- Hangs a lifting carriage from a crank of 200 mm radius. Self-aligning joints at both ends are 3,245 mm apart and can be adjusted in length.
- Each joint screws into a steel end block, 40 mm square and 20 mm thick. The part fills the 3,105 mm between the two blocks and closes against them.
- Load: about 600 N pull in normal work. If the carriage jams at mid-stroke, the drive can pull or push with 3 kN.
- Swings 3.5° each way, about 28 times a minute at most.
- Passes an opening 49 mm wide across the swing.
- Hosed surroundings.
- 60 a year.

In normal work this is a tie, but a jam can load it as a 3.2 m strut, so it needs a stiff section more than a strong one.

A 40 x 40 x 3 mm tube in 304 has an area of 431 mm² and a second moment of about 97,000 mm⁴. Buckling between the joints comes at π²EI/L² = about 17.8 kN, nearly six times the 3 kN. The direct stress is 7 MPa. The tube weighs 10.6 kg.

That margin shrinks as the crank nears the bottom or leaves the top, where its leverage grows. A jam 20 mm above the bottom can load the tube with about 6.7 kN, and a hard one in the last 2.7 mm with more than the 17.8 kN, which can bow it. So can a hard jam in the first 3 mm of the way down from the top. After such a jam the tube must be checked for straightness, and replaced if bent, before the lift runs again.

Its outline matches the end blocks, so they are welded on all round but for a drain notch at the lower end, and 4.5 mm remain each side in the opening.

It is sawn square to 3,105 mm. The joints take up length errors, so the ends need no machining but a half-round notch of 5 mm radius in one wall of the lower end. The weld leaves the notch open, and it vents and drains the tube, which the two blocks and the joints screwed into them would otherwise seal. A 6 mm hole 25 mm from the end would vent it too, but wash water would stand up to 22 mm deep on the lower block. The notch leaves 401 mm² of the section, which 3 kN loads with 7.5 MPa.

CAD program (OpenSCAD, mm):

```openscad
// Lift link.

$fn = 96;

TUBE = 40;  // outside width of the square tube
WALL = 3;
DRAIN_D = 10;  // of the half-round notch that vents and drains the tube; the weld leaves it open
LINK_CENTRES = 3245;
LINK_NECK = 50;
PLUG_T = 20;
LINK_L = LINK_CENTRES - 2 * (LINK_NECK + PLUG_T);
eps = 0.01;

module rounded_rectangle(w, h, r) {
    offset(r = r)
        square([w - 2 * r, h - 2 * r], center = true);
}

module tube_section(w, h, wall) {
    difference() {
        rounded_rectangle(w, h, wall + 1);
        rounded_rectangle(w - 2 * wall, h - 2 * wall, 1);
    }
}

module link() {
    difference() {
        linear_extrude(height = LINK_L)
            tube_section(TUBE, TUBE, WALL);
        // centred on the lower end, so that half of it cuts
        translate([-TUBE / 2 - eps, 0, 0])
            rotate([0, 90, 0])
                cylinder(d = DRAIN_D, h = WALL + 2 * eps);
    }
}

link();
```
